Please design the floor of an outdoor equipment cabinet, 2,000 a year. Measure x from the middle, y back from the door's face, z up from the underside.

The body is 1.5 mm sheet, with its sides' inner faces at x ±298.5 and its back's at y 448.5. Its side rims are gutters 33 mm wide: bottom at y 24, an inner wall running forward, and a 10 mm sealing lip turned outward at y 6.7. Gutter and lip must continue along the bottom edge without leaks.

The cabinet hangs by 10 mm holes in the back; the lower two are at x ±250, z 38.5, and carry 350 N each. The floor must stiffen the back there.

A cable plate, 422 × 222, lies below, centred at y 280. Its M5 studs (flange 6.5) point up at x ±66 and ±198, y 182 and 378, and at x ±198, y 280. Plinth bolts, M8, are at x ±210, y 52 and 422.

The floor has to seal, stiffen and carry the cable plate, so I make it one laser-cut and folded piece in the body's own material, 1.5 mm galvanised sheet, which welds and coats with it.

The front edge is folded to the same gutter and lip as the side rims, and mitred at 45°, 0.2 mm back from the joint line, for a welded seam. Flanges 15 mm high lie against the sides and back for spot welds through sealant. At the hanging holes the rear flange grows into ears 80 wide and 65 high, which double the back to 3 mm. Their holes are 12 mm, so that a small error in welding doesn't narrow the 10 mm hole behind.

The cable window is 360 × 165 mm. That leaves bands of 31 and 28.5 mm above the plate's edges for its seal and studs. Stud holes are 7 mm, to pass the 6.5 mm flanges, and plinth holes are 10 mm.

CAD program (FreeCAD, mm):

```python
"""Floor."""

import math

import FreeCAD as App
import Part
from FreeCAD import Vector

T = 1.5
BEND = 2 * T  # outside radius
SEAM = 0.2
RELIEF = 3.5
STUD_HOLE = 7
WIDTH, DEPTH, HEIGHT, FRONT = 600, 450, 817, 24
CENTRE = (FRONT + DEPTH) / 2
RIM, LIP, SEAL_GAP = 33, 10, 5.2  # gutter and sealing lip round the opening
SEAL_Y = T + SEAL_GAP
PLUG_HOLE, WALL_HOLES, PLINTH_HOLES = 10, (500, 740), (420, 370)  # diameter; spans of the hanging holes and of the plinth holes
FLANGE, EAR = 15, (80, 65)  # the flanges lap the body's sides and back; the ears double the back round the hanging holes
PLATE_WINDOW = (360, 165)
PLATE_STUDS = (396, 196)
PLATE_Y = 280


def grid(size, columns=2, rows=2):
    """Places round the edge of a rectangle."""
    spots = [(i / (columns - 1) - 0.5, j / (rows - 1) - 0.5) for i in range(columns) for j in range(rows)]
    return [(u * size[0], v * size[1]) for u, v in spots if 0.5 in (abs(u), abs(v))]


PLATE_STUD_AT = grid(PLATE_STUDS, 4, 3)


def mirrored(points):
    return points + [(-x, y) for x, y in reversed(points)]


def centred_box(size, centre):
    return Part.makeBox(*size, Vector(*centre) - Vector(*size) * 0.5)


def bent_profile(corners):
    """Face in the YZ plane from square corners (y, z, radius)."""
    points = [Vector(0, y, z) for y, z, _ in corners]
    ends, arcs = [], []
    for i, (_, _, radius) in enumerate(corners):
        corner = points[i]
        before = (points[i - 1] - corner).normalize() * radius
        after = (points[(i + 1) % len(points)] - corner).normalize() * radius
        ends.append((corner + before, corner + after))
        middle = corner + (before + after) * (1 - math.sqrt(0.5))
        arcs.append(Part.Arc(corner + before, middle, corner + after).toShape() if radius else None)
    edges = []
    for i, arc in enumerate(arcs):
        edges.append(Part.makeLine(ends[i - 1][1], ends[i][0]))
        if arc:
            edges.append(arc)
    return Part.Face(Part.Wire(edges))


def end_panel():
    """A plate with a mitred rim at its front edge, and flanges that lap the body's sides and back."""
    mitre = [(BEND + SEAM, 0), (BEND + SEAM, BEND), (RIM - BEND, RIM - BEND - SEAM), (RIM + SEAM, RIM - BEND - SEAM), (RIM + SEAM, RIM)]
    inside, start = WIDTH - 2 * T, FRONT + 2 * BEND
    back = DEPTH - T
    sides = (-inside / 2, inside / 2)
    hanging = (-WALL_HOLES[0] / 2, WALL_HOLES[0] / 2)

    def block(inset):
        """Solid block with its side and back bends rounded, open toward the front."""
        solid = Part.makeBox(
            inside - 2 * inset, back - inset - start, EAR[1] - inset,
            Vector(inset - inside / 2, start, inset),
        )
        bends = [
            e for e in solid.Edges
            if abs(e.CenterOfMass.z - inset) < 0.01 and e.CenterOfMass.y > start + 0.01
        ]
        return solid.makeFillet(BEND - inset, bends)

    # Corner gaps and reliefs are welded shut and dressed before coating; the weld metal is left out
    corner_reliefs = [centred_box((2 * RELIEF, 2 * RELIEF, 2 * RELIEF), (x, back, 0)) for x in sides]
    seams = [
        centred_box((2 * T, SEAM, EAR[1]), (x, back - T - SEAM / 2, EAR[1] / 2))
        for x in sides
    ]
    ears = []
    for x in hanging:
        ear = centred_box((EAR[0], DEPTH, 2 * EAR[1]), (x, DEPTH / 2, 0))
        ears.append(ear.makeFillet(5, [e for e in ear.Edges if e.BoundBox.YLength > 1]))
    flanges = centred_box((WIDTH, DEPTH, 2 * FLANGE), (0, DEPTH / 2, 0)).multiFuse(ears)
    wall_holes = [
        Part.makeCylinder(PLUG_HOLE / 2 + 1, DEPTH, Vector(x, 0, (HEIGHT - WALL_HOLES[1]) / 2), Vector(0, 1, 0))
        for x in hanging
    ]
    # bend reliefs
    bend_reliefs = [centred_box((2 * RELIEF, 2 * T, 2 * FLANGE), (x, start, 0)) for x in sides]
    tray = (
        block(0)
        .cut(block(T))
        .cut(corner_reliefs)
        .cut(seams)
        .common(flanges)
        .cut(wall_holes)
        .cut(bend_reliefs)
    )

    rim = bent_profile([
        (SEAL_Y, RIM - LIP, 0),
        (SEAL_Y, RIM, BEND),
        (FRONT + T, RIM, BEND),
        (FRONT + T, T, T),
        (CENTRE, T, 0),
        (CENTRE, 0, 0),
        (FRONT, 0, BEND),
        (FRONT, RIM - T, T),
        (SEAL_Y + T, RIM - T, T),
        (SEAL_Y + T, RIM - LIP, 0),
    ])
    rim.translate(Vector(-WIDTH / 2, 0, 0))
    rim = rim.extrude(Vector(WIDTH, 0, 0))
    points = [Vector(x, 0, z) for x, z in mirrored([(WIDTH / 2 - inset, z) for inset, z in mitre])]
    outline = Part.Face(Part.makePolygon(points + points[:1])).extrude(Vector(0, DEPTH, 0))
    tab = Part.makeBox(inside, T, T, Vector(-inside / 2, FRONT + BEND, 0))
    return rim.common(outline).fuse(tab).fuse(tray).removeSplitter()


window = centred_box((*PLATE_WINDOW, T), (0, PLATE_Y, T / 2))
window = window.makeFillet(5, [e for e in window.Edges if e.BoundBox.ZLength > 1])
stud_holes = [Part.makeCylinder(STUD_HOLE / 2, T, Vector(x, PLATE_Y + y, 0)) for x, y in PLATE_STUD_AT]
plinth_holes = [Part.makeCylinder(PLUG_HOLE / 2, T, Vector(x, CENTRE + y, 0)) for x, y in grid(PLINTH_HOLES)]

result = end_panel().cut(window).cut(stud_holes).cut(plinth_holes).removeSplitter()
Part.show(result)
```
